Eight spray nozzles reach through the round wall of a rinsing bowl. Their manifold needs a flat seat there, and that seat is your part.

Datum: the bowl's axis, and the front end of the manifold's gasket.
- The bowl's shell is 316L, 252.2 mm outside and 1.9 mm thick, with a 13 mm hole for each nozzle.
- The gasket's face lies flat, 136 mm from the axis. It is 31.75 mm wide and 146 mm long.
- The nozzles are spaced 17 mm apart on the centre line, the first at 13.5 mm. Their hexagons are 9.24 mm across corners and must pass.
- Six M4 screws at 6, 73 and 140 mm, 11 mm to either side, reach 4.6 mm below the gasket's face. They squeeze the gasket from 1.5 to 1.3 mm.

Water and warm nitrogen splash up round the nozzles, so nothing may leak outward or rust. The seat must stay on the bowl for good. We need 300 a year.

A thin round shell can't hold a gasket flat or take threads, so I weld a solid pad onto it. It is 316L like the shell, milled from flat bar, and polished with the welded bowl. An unbroken weld round its outside keeps water and gas in. The shell's holes are 2 mm wider than the pad's, so a 1 mm ledge shows inside the bowl round each nozzle. A second weld there, dressed flush before polishing, keeps water out of the gap between pad and shell, where even 316L can rust. These welds can bow the pad, and the gasket is squeezed by only 0.2 mm. So the gasket's face is left 0.5 mm high, and milled flat to 136 mm from the axis after welding, before the M4 holes are drilled.

Its underside is a saddle of 126.1 mm radius that lies on the shell. That leaves 9.9 mm of metal along the middle and about 10.9 mm at the long edges, stiff enough to spread the load of six screws over the gasket.

The nozzle holes are 11 mm. A 9.24 mm hexagon passes with 0.88 mm all round, and 6 mm of land stays between neighbouring holes for the gasket.

The M4 holes are blind, drilled 7.5 mm deep at full diameter and tapped at least 5.5 mm. The screws reach only 4.6 mm, so they can't bottom, and about 1.9 mm of steel remains under the drill's point. No thread opens a leak path to the bowl.

The part in build123d (millimetres):

```python
"""Spray pad. z = 0 is the gasket's face, and the bowl's axis lies at z = -136; y runs back from the gasket's front end."""

from build123d import *

BOWL_ID = 248.4
BOWL_T = 1.9
BOWL_R = BOWL_ID / 2 + BOWL_T
SPRAY_W = 31.75
PAD_R = 136
PAD_L = 146
PAD_T = 12.7
PAD_TAP_DEPTH = 7.5
NOZZLES = [(0, 13.5 + 17 * k) for k in range(8)]
NOZZLE_HOLE = 11
SPRAY_SCREWS = [(x, y) for y in (6, 73, 140) for x in (-11, 11)]


def aimed(point, way, x=None):
    """A place at point whose z axis points along way."""
    return Location(Plane(point, x_dir=x, z_dir=way))


CUT = Mode.SUBTRACT


def post(d, z0, z1, at=((0, 0),), mode=Mode.ADD):
    with Locations(*[(x, y, (z0 + z1) / 2) for x, y in at]):
        Cylinder(d / 2, abs(z1 - z0), mode=mode)


def bore(d, z0, z1, at=((0, 0),)):
    post(d, z0, z1, at, CUT)


def block(size, z0, z1, at=((0, 0),), r=0, mode=Mode.ADD):
    with BuildSketch(Plane.XY.offset(z0), mode=Mode.PRIVATE) as outline:
        with Locations(*at):
            RectangleRounded(*size, r) if r else Rectangle(*size)
    extrude(outline.sketch, z1 - z0, mode=mode)


def drill(d, depth, way, *points):
    """Holes that enter at points on a face that looks along way."""
    with Locations(*[aimed(point, way) for point in points]):
        Cylinder(d / 2, depth, align=(Align.CENTER, Align.CENTER, Align.MAX), mode=CUT)


with BuildPart() as pad:
    block((SPRAY_W, PAD_L), -PAD_T, 0, [(0, PAD_L / 2)])
    drill(2 * BOWL_R, PAD_L, (0, -1, 0), (0, 0, -PAD_R))
    bore(NOZZLE_HOLE, -PAD_T, 0, NOZZLES)
    bore(4, -PAD_TAP_DEPTH, 0, SPRAY_SCREWS)

result = pad.part
```
